The bridge of a gantry runs on two end carriages. This is the outer side wall of one, 30 mm outside the rail's centreline.

Heights are from the rail's top, lengths from the front wheel's axis. The wheels are 120 mm across and 870 mm apart. Each turns on a fixed 25 mm axle that is put in from outside and held by two M8 screws, level with it and 44 mm apart. End plates close the carriage 90 mm beyond each axle. The drive pinion, 93 mm over its teeth, must pass through from outside when the carriage is on the bench; its axis is 680 mm back and 8 mm up. On the left carriage a tow arm is screwed on with four M10, 160 mm back, 80 apart in length, at heights of 40.5 and 90.5 mm. A fixed stop passes overhead at 180 mm.

In a hard stop a wheel carries up to 10 kN, shared with a second wall. 24 a year.

A flat wall with accurate axle holes: 15 mm S235 plate, laser-cut and welded in. The 25 mm axle holes are reamed after welding, in line with the second wall, because welding would pull them apart.

It is 1,050 mm long and reaches from 4 to 120.5 mm above the rail, well under the stop. Both upper corners slope by 55 mm.

Half a wheel's load on the axle hole is 5,000 / (25 × 15) = 13 MPa, so the thickness serves the threads and stiffness more than strength.

The pinion's axis lies near the lower edge, so its opening is a half-round notch of 55 mm radius. It clears the teeth by 4.6 mm above. M8 threads lie 22 mm to either side of each axle.

Both cheeks get the tow arm's four M10 threads, though only the left one uses them. One piece then fits both sides.

The part in CadQuery (millimetres):

```python
"""Outer cheek, drawn flat: x runs back and y up. The front wheel's axis is at x = -160, the rail's top at y = 3199.5."""

import cadquery as cq


def grid(xs, ys):
    return [(x, y) for x in xs for y in ys]


PLATE = 15
THICK_PLATE = 20
SEAT_STOCK = 0.5  # ground off the seats of all rails, racks and guide blocks once their weldment is straightened and stress-relieved
PANEL = 2700
POSTS_Y = [-3100 + k * PANEL for k in range(7)]
MID_Y = POSTS_Y[3]
RAIL_BEAM, RAIL_BEAM_Z = (200, 300, 8), 2820
DECK_Z = RAIL_BEAM_Z + RAIL_BEAM[1]
RAIL_STRIP = (60, THICK_PLATE - SEAT_STOCK)
X_RAIL = (50, 60)
RAIL_Z = DECK_Z + RAIL_STRIP[1] + X_RAIL[1]
CHAIN_END = 25
X_CHAIN_FIXED, X_CHAIN_MOVING = 6525, 1350
TROUGH_MID_Y = MID_Y + 200
SHAFT_Y = 520
CAR_Y, CAR_Z = (-250, 800), (RAIL_Z + 4, 3320)
CHEEK_SLOPE = 55
NOSE_Z = CAR_Z[1] - CHEEK_SLOPE
WHEEL = 120
WHEEL_IN = 90
WHEELS_Y, WHEEL_Z = (CAR_Y[0] + WHEEL_IN, CAR_Y[1] - WHEEL_IN), RAIL_Z + WHEEL / 2
BEARING = (25, 62, 17)
AXLE_SCREWS = grid((-22, 22), [0])
CHAIN_ARM_SCREWS = grid((-40, 40), (3240, 3290))
X_CHAIN_FIXED_Y = TROUGH_MID_Y - CHAIN_END
X_CHAIN_LOOP_Y = X_CHAIN_FIXED_Y - X_CHAIN_FIXED
X_CHAIN_MOVING_Y = X_CHAIN_LOOP_Y + X_CHAIN_MOVING


def moved(spots, x=0, y=0):
    return [(a + x, b + y) for a, b in spots]


def cheek_top(y0, y1):
    """The upper edge of a cheek from y1 to y0, sloping down to a nose at both ends."""
    return [(y1, NOSE_Z), (y1 - CHEEK_SLOPE, CAR_Z[1]), (y0 + CHEEK_SLOPE, CAR_Z[1]), (y0, NOSE_Z)]


cheek = (
    cq.Workplane("XY")
    .polyline([(y, CAR_Z[0]) for y in CAR_Y] + cheek_top(*CAR_Y))
    .close()
    .extrude(PLATE)
    # the pinion goes in here
    .pushPoints([(SHAFT_Y, CAR_Z[0])])
    .circle(110 / 2)
    .cutBlind(PLATE)
    .pushPoints(grid(WHEELS_Y, [WHEEL_Z]))
    .circle(BEARING[0] / 2)
    .cutBlind(PLATE)
    .pushPoints([spot for y in WHEELS_Y for spot in moved(AXLE_SCREWS, y, WHEEL_Z)])
    .circle(8 / 2)
    .cutBlind(PLATE)
    .pushPoints(moved(CHAIN_ARM_SCREWS, X_CHAIN_MOVING_Y))
    .circle(10 / 2)
    .cutBlind(PLATE)
)

result = cheek
```
